A mower's generator slides on a flat steel plinth to tension its belt, and an M8 screw pushes it; we need the fixed point that this screw works against. With the plinth's top as datum, the screw's axis runs level at 16 mm. The generator's tab, which the screw's end meets, is 30 mm wide and stands 26 mm behind the front of the fixed point, with 9 mm more travel rearward and 15 mm forward. A lock nut bears on the front. Belt pull and sliding friction come to at most 500 N along the screw, with engine vibration. Build rate: 500 machines a year.

The screw needs a thread that can't turn and a stiff foot. A small upright plate gives both: 6.35 mm S235, laser-cut, tapped M8 and welded to the plinth along its lower edge.

The thickness holds five turns of thread, so no separate nut has to be held behind it. At 30 mm wide it matches the tab. It reaches 13 mm above the screw's axis, 29 mm in all, with the upper corners rounded to 6 mm.

The push bends the plate about its foot: 500 N x 16 mm = 8,000 N mm on a section of 30 x 6.35 mm, or 40 MPa. That is low enough for mild steel without a gusset.

The plate's rear face is just under 20 mm from the tab, so the generator can still slide 15 mm forward to slacken the belt.

The part in FreeCAD (millimetres):

```python
"""Jack lug. The origin is on the screw's axis at the plate's front face, 16 mm above the plinth's top; x points rearward, z up."""

import FreeCAD as App
import Part
from FreeCAD import Vector

LEVER_T = 6.35
JACK_W = 30
JACK_Z = 16

lug = Part.makeBox(LEVER_T, JACK_W, JACK_Z + 13, Vector(0, -JACK_W / 2, -JACK_Z))
top_corners = [e for e in lug.Edges if e.CenterOfMass.z > 12.9 and abs(e.CenterOfMass.x - LEVER_T / 2) < 0.01]
lug = lug.makeFillet(6, top_corners)
lug = lug.cut(Part.makeCylinder(8 / 2, LEVER_T + 2, Vector(-1, 0, 0), Vector(1, 0, 0)))

result = lug
Part.show(result)
```
